Hold a bought cam lock in the door of a toy safe, without rattle and without a nut.

Measure back from the door's rear face and outward from the lock's axis. The barrel is 16 mm thick with upright flats 14 mm apart. Across its top and bottom run two level grooves, their floors 13 mm apart, their rear walls 1.36 mm back. In front, the lock's collar bears on the door.

Above, a turning disc comes within 15 mm of the axis, 4.65 mm back. The lock's cam sweeps the left and lower side, also from 4.65 mm back. The right side is free, and the part is pushed in from there.

When a child pulls the key and another lock holds the door, 50 N tries to draw the barrel out forward. The part must stay put through years of that. 200,000 a year.

The grooves invite a fork, and a bow in the fork removes the rattle. I stamp it from 0.46 mm spring steel, zinc-plated and baked.

The prongs are 13.3 mm apart to slide over the 13 mm groove floors. Over a 24 mm span they bow 1.1 mm, so the fork stands 1.56 mm high in a 1.36 mm space. It is also bent 2 degrees further when free. Its feet press on the door and its crown on the grooves' rear walls, which pulls the collar tight.

With 50 N at mid-span the bending moment is 50 × 24 / 4 = 300 N·mm. Two prongs 5.85 mm wide then see about 730 MPa, which hard spring strip can take.

Small barbs reach 0.3 mm inside the groove width and snap past the barrel, so the clip can't back out. Larger stops further along limit how far it goes in. The overall width of 25 mm stays clear of the disc above, and the right end turns up 5.5 mm to push against. Left square, the two free corners of that end could cut a child's finger when the door is open, so they are rounded to 1.5 mm, like the prongs' tips. The clip is tumbled before plating, which takes the burr off all its edges.

The part in OpenSCAD (millimetres):

```openscad
/*
Fork clip. A bowed fork: its ends press on the door, its crown on the lock's grooves, and its barbs snap past the barrel.

The y axis is the lock's axis and runs back from the door's front face, so the door's rear face is y = DOOR_T.
Seen from the front, x runs to the right and z up.
*/

$fn = 96;
eps = 0.01;

DOOR_T = 0.91;
GROOVE_AF = 13;
CLIP_T = 0.46;
CLIP_W = 25;
CLIP_SPAN = 12;
CLIP_BOW = 1.1;
FORK_PLAY = 0.3;
CLIP_FOOT = 11;
CLIP_GRIP = 5.5;
CLIP_BEND_R = 3;
CLIP_R = 1.5;
FORK_ROOT = 18;
NIB_R = 2;
NIBS = [[-6, 0.3], [7.2, 1.2]];  // place and reach of each prong's barb and stop
foot_y = DOOR_T + CLIP_T / 2;
CLIP_PATH = [
    [-CLIP_SPAN, foot_y],
    [0, foot_y + CLIP_BOW],
    [CLIP_SPAN, foot_y],
    [CLIP_SPAN + CLIP_FOOT, foot_y],
    [CLIP_SPAN + CLIP_FOOT, foot_y + CLIP_GRIP]
];

function heading(a, b) = atan2(b.y - a.y, b.x - a.x);
function along(angle) = [cos(angle), sin(angle)];
function normal(angle) = [-sin(angle), cos(angle)];

// One face of the bent strip, at this signed distance from its middle line.
function bent_side(path, t, radii, distance) =
    let (
        last = len(path) - 1,
        runs = [for (i = [0 : last - 1]) heading(path[i], path[i + 1])]
    )
    [
        path[0] + normal(runs[0]) * distance,
        for (i = [0 : len(radii) - 1])
            let (
                turn = runs[i + 1] - runs[i],
                radius = sign(turn) * (radii[i] + t / 2),
                setback = radius * tan(turn / 2),
                centre = path[i + 1] - along(runs[i]) * setback + normal(runs[i]) * radius,
                steps = ceil($fn * abs(turn) / 360)
            )
            for (k = [0 : steps])
                centre + normal(runs[i] + turn * k / steps) * (distance - radius),
        path[last] + normal(runs[last - 1]) * distance
    ];

// The section of a strip of thickness t, bent along its middle line with these inside radii.
module bent(path, t, radii) {
    upper = bent_side(path, t, radii, t / 2);
    lower = bent_side(path, t, radii, -t / 2);
    polygon(concat(upper, [for (i = [len(lower) - 1 : -1 : 0]) lower[i]]));
}

module strip() {
    linear_extrude(CLIP_W + 2 * eps, center = true)
        bent(CLIP_PATH, CLIP_T, [CLIP_BEND_R, CLIP_BEND_R, CLIP_BEND_R]);
}

module slot() {
    translate([-CLIP_SPAN, 0])
        square([2 * (CLIP_SPAN + FORK_ROOT), GROOVE_AF + FORK_PLAY], center = true);
}

module nibs() {
    for (nib = NIBS, side = [-1, 1])
        translate([nib[0], side * (GROOVE_AF / 2 - nib[1] + NIB_R)])
            circle(NIB_R);
}

module fork() {
    translate([0, 2 * CLIP_GRIP, 0])
        rotate([90, 0, 0])
            linear_extrude(2 * CLIP_GRIP) {
                // inner corners, then outer corners
                offset(r = -CLIP_R) offset(delta = CLIP_R)
                    offset(r = CLIP_R) offset(delta = -CLIP_R)
                        difference() {
                            translate([-CLIP_SPAN, -CLIP_W / 2])
                                square([4 * CLIP_SPAN, CLIP_W]);
                            slot();
                        }
                nibs();
            }
}

module end_corners() {
    for (m = [0, 1])
        mirror([0, 0, m])
            translate([CLIP_SPAN + CLIP_FOOT - CLIP_T, foot_y + CLIP_GRIP - CLIP_R, CLIP_W / 2 - CLIP_R])
                rotate([90, 0, 90])
                    linear_extrude(2 * CLIP_T)
                        difference() {
                            square(CLIP_R + eps);
                            circle(CLIP_R);
                        }
}

module clip() {
    difference() {
        intersection() {
            strip();
            fork();
        }
        // the free corners of the upturned end, which a child can touch
        end_corners();
    }
}

clip();
```
